Part to design: the sliding member that carries a stacker's steered drive wheel. It moves 10 mm down and 6 mm up. Datum: steering axis; x rearward, in mm.

- Below, a ring gear: pilot 129.75 across, face 174 across, ten M6 threads on a 148 circle.
- Guides at (0, ±202), from below: flange 74 × 10, four screws M6 on a 60 circle, rod 30. Springs 52 across press on top.
- A 12 mm stop dog slides 25 each way, tangentially, at radius 136, 135° from +x. It takes 2.3 kN.
- The wheel pushes up with 1,600 N and drives with 800 N in any direction at the floor, 231 below the part's underside.
- The way to each guide is a frame notch 90 wide.
- Fixed plates limit it: behind, x = 92 within y ±60, slanting to x = 45 at ±150; in front, x = −134 within ±92, slanting to −100 at ±126.
- 300 a year, indoors.

The drive force matters most: 800 N × 0.238 m, up to mid-thickness, = 190 N m, about 95 N m into each guide when the wheel drives sideways. I choose 15 mm S355 plate, cut to outline by laser, with the working faces milled and then zinc plated.

Two arms 80 mm wide reach the guides and leave 5 mm each side in the frame's notches. The weakest section is across the rod hole, 47 × 12 mm: 95,000 / (47 × 12² / 6) = 84 MPa.

Rolled plate is not flat enough for gear and guides. A seat 180 mm across and 1 mm deep is therefore milled for the ring gear, round a 130 mm bore that centres it. The arm ends are faced 3 mm deep for the guide flanges, which leaves 12 mm of thread depth.

A rounded wing carries the dog's slot, 62 × 12.4 mm, whose ends stop the dog after 25 mm. Four 6.6 mm holes near the arm roots clamp the plate during milling.

The part in CadQuery (millimetres):

```python
"""Drive carrier. The ring gear is screwed under its middle, a guide under each arm; a wing holds the stop dog, and four holes hold it on the mill."""

import math
import cadquery as cq


def sin(a):
    return math.sin(math.radians(a))


def cos(a):
    return math.cos(math.radians(a))


CARRIER_Z, CARRIER_T, CARRIER_BORE, CARRIER_SEAT = 231, 15, 130, (180, 1)  # the ring gear's seat: diameter and depth
CARRIER_WAIST, ARM_HALF, ARM_ROOT, DOG_WING, CLAMP_HOLE = (88, 52), 40, 140, 16, (20, 128)
ROD_D = 30
ROD_Y = 202
GUIDE_FLANGE = (74, 10)
GUIDE_PCD = 60
GUIDE_STEP = 3
OUTER_PCD = 148
RING_SCREWS = 10
STOP_ANGLE = -45
DOG_R = 136
DOG_D = 12
DOG_TRAVEL = 25
CLEAR = {3: 3.4, 4: 4.5, 5: 5.5, 6: 6.6, 8: 9, 12: 13}
SIDES = (-1, 1)


def polar(radius, angle):
    return radius * cos(angle), radius * sin(angle)


def bolt_circle(pcd, count, start=0):
    return [polar(pcd / 2, start + 360 * k / count) for k in range(count)]


def both_sides(points):
    """A half outline (u, v) with its mirror image in v."""
    return [*points, *((u, -v) for u, v in reversed(points))]


def carrier_screws():
    return bolt_circle(OUTER_PCD, RING_SCREWS, 180 / RING_SCREWS)


def guide_screws():
    return [(x, s * ROD_Y + y) for s in SIDES for x, y in bolt_circle(GUIDE_PCD, 4, 45)]


def clamp_holes():
    return [(a * CLAMP_HOLE[0], b * CLAMP_HOLE[1]) for a in SIDES for b in SIDES]


def dog_place():
    """The middle of the stop dog's slot, in plan; y runs along the slot."""
    angle = STOP_ANGLE + 180
    return cq.Workplane(cq.Plane((*polar(DOG_R, angle), CARRIER_Z), (*polar(1, angle), 0), (0, 0, 1)))


def guide_steps():
    """Where the arms' ends are faced for the guides' flanges."""
    return (
        cq.Workplane(origin=(0, 0, CARRIER_Z))
        .pushPoints([(0, s * (ROD_Y + 10)) for s in SIDES])
        .rect(2 * (ARM_HALF + 10), GUIDE_FLANGE[0] + 2 * 12)
        .extrude(GUIDE_STEP)
    )


side = [CARRIER_WAIST, (ARM_HALF, ARM_ROOT), (ARM_HALF, ROD_Y + ARM_HALF)]
wing_length = DOG_R - CARRIER_BORE / 2 + DOG_WING
wing = (
    dog_place()
    .center(DOG_WING - wing_length / 2, 0)
    .rect(wing_length, 2 * (DOG_TRAVEL + DOG_WING))
    .extrude(CARRIER_T)
    .edges("|Z")
    .fillet(DOG_WING)
)
dog_slot = dog_place().slot2D(2 * DOG_TRAVEL + DOG_D, DOG_D + 0.4, 90).extrude(CARRIER_T)
seat = cq.Workplane(origin=(0, 0, CARRIER_Z)).circle(CARRIER_SEAT[0] / 2).extrude(CARRIER_SEAT[1])

carrier = (
    cq.Workplane(origin=(0, 0, CARRIER_Z))
    .polyline(both_sides([*side, *((-x, y) for x, y in reversed(side))]))
    .close()
    .extrude(CARRIER_T)
    .edges("|Z")
    .fillet(20)
    .union(wing)
    .cut(dog_slot)
    .cut(seat)
    .cut(guide_steps())
)
carrier = (
    carrier.faces(">Z")
    .workplane(origin=(0, 0, 0))
    .tag("top")
    .hole(CARRIER_BORE)
    .workplaneFromTagged("top")
    .pushPoints([(0, s * ROD_Y) for s in SIDES])
    .hole(ROD_D + 3)
    .workplaneFromTagged("top")
    .pushPoints(carrier_screws() + clamp_holes())
    .hole(CLEAR[6])
    .workplaneFromTagged("top")
    .pushPoints(guide_screws())
    .hole(6)
)

result = carrier
```
